This part covers a gear train and a signal light on the side of a robot's wrist.

- Datum: the gasketed face that it sits on, at the first gear's axis.
- Face outline: a band round two circles, 55 mm in radius at x = 0 and 38 mm at x = 75.
- Two M5 screws come through the face from behind at (50, ±37).
- A gear shroud stands on the face: 130 × 60 mm with 28 mm corners, 8.7 mm high, centred at x = 42.5.
- Light: a board 88 mm square with 40 mm corners, so 91.3 mm across them, with its front at 11 mm. A 3 mm diffuser disc, 52 mm across, is glued in front of it, and to the inside of the cover, which carries both. Three bars on the disc, 20.6 × 6.6 mm, stand 3 mm proud; they lie 18 mm from the axis, 120° apart, long side across the radius.
- The light's switch and charging socket are reached at the edge, at y = -50. A bought 30 × 12 mm plug closes the way in.
- Knocks on set, dust, spray.
- 100 a year.

It can be hit by scenery and has to keep spray off a board, so it is milled from 6061 and painted. A mould wouldn't pay at 100 a year.

The depth follows from the stack inside. Board front at 11 mm plus a 3 mm diffuser needs a room 14 mm deep, and a 3 mm front wall brings the height to 17 mm. The bars then end flush with the outside.

The light room is 94 mm across. A second pocket, 10 mm deep, clears the shroud by 0.7 mm at the sides and 1.3 mm above. Three 21 × 7 mm windows leave 0.2 mm round each bar; the glue between the disc and the front wall has to run right round each window, to keep spray out. The port is a notch in the joint edge, sized for the plug.

Both M5 threads are blind, so no screw shows and no water follows one in. The outer edge is rounded to 8 mm.

CAD program (CadQuery, mm):

```python
"""Swivel cover."""

import math
import cadquery as cq

SWIVEL_FACE = 102
COVER_FACE = 119
SWIVEL_R, SWIVEL_END_X, SWIVEL_END_R = 55, 75, 38
SWIVEL_TEETH, IDLER_TEETH = 35, 50  # module 1
KNEE_X = SWIVEL_TEETH + IDLER_TEETH
BAR_R, BAR_L, BAR_W = 18, 21, 7  # the three lit bars


def polar(radius, angle, centre=(0, 0)):
    return centre[0] + radius * math.cos(math.radians(angle)), centre[1] + radius * math.sin(math.radians(angle))


def pocket(length, width, radius, height):
    """A milled pocket with round corners."""
    return cq.Workplane("XY").rect(length, width).extrude(height).edges("|Z").fillet(radius)


COVER_POINTS = ((50, -37), (50, 37))
COVER_H, COVER_ROOM, COVER_EDGE = COVER_FACE - SWIVEL_FACE, 14, 8
SHROUD = (130, 60, 8.7, 28)
LIGHT_PORT, LIGHT_PORT_Y = (30, 12), (-47, -53)  # the notch to the light's switch and charging socket, and where its plug sits
THREAD_D, THREAD_DRILL, THREAD_DEPTH, DRILL_DEPTH = 5, 4.2, 9, 12  # drilled three pitches deeper than the thread

# the outline of a band stretched round the two ends
END = (SWIVEL_END_X, 0)
TANGENT = math.degrees(math.acos((SWIVEL_R - SWIVEL_END_R) / SWIVEL_END_X))
cover = (
    cq.Workplane("XY")
    .moveTo(*polar(SWIVEL_R, TANGENT))
    .threePointArc((-SWIVEL_R, 0), polar(SWIVEL_R, -TANGENT))
    .lineTo(*polar(SWIVEL_END_R, -TANGENT, END))
    .threePointArc((SWIVEL_END_X + SWIVEL_END_R, 0), polar(SWIVEL_END_R, TANGENT, END))
    .close()
    .extrude(COVER_H)
    .faces(">Z").edges().fillet(COVER_EDGE)
)

# light room
cover = cover.cut(cq.Workplane("XY").circle(94 / 2).extrude(COVER_ROOM))

# shroud room
cover = cover.cut(pocket(SHROUD[0] + 1.4, SHROUD[1] + 1.4, SHROUD[3] + 0.7, 10).translate((KNEE_X / 2, 0, 0)))

# port
cover = cover.cut(pocket(LIGHT_PORT[0], 22, 5, LIGHT_PORT[1]).translate((0, sum(LIGHT_PORT_Y) / 2, 0)))

# bars
bar = pocket(BAR_W, BAR_L, 2, COVER_H - COVER_ROOM).translate((BAR_R, 0, COVER_ROOM))
for k in range(3):
    cover = cover.cut(bar.rotate((0, 0, 0), (0, 0, 1), 120 * k))

# threads
for d, depth in ((THREAD_DRILL, DRILL_DEPTH), (THREAD_D, THREAD_DEPTH)):
    cover = cover.cut(cq.Workplane("XY").pushPoints(COVER_POINTS).circle(d / 2).extrude(depth))

result = cover
```
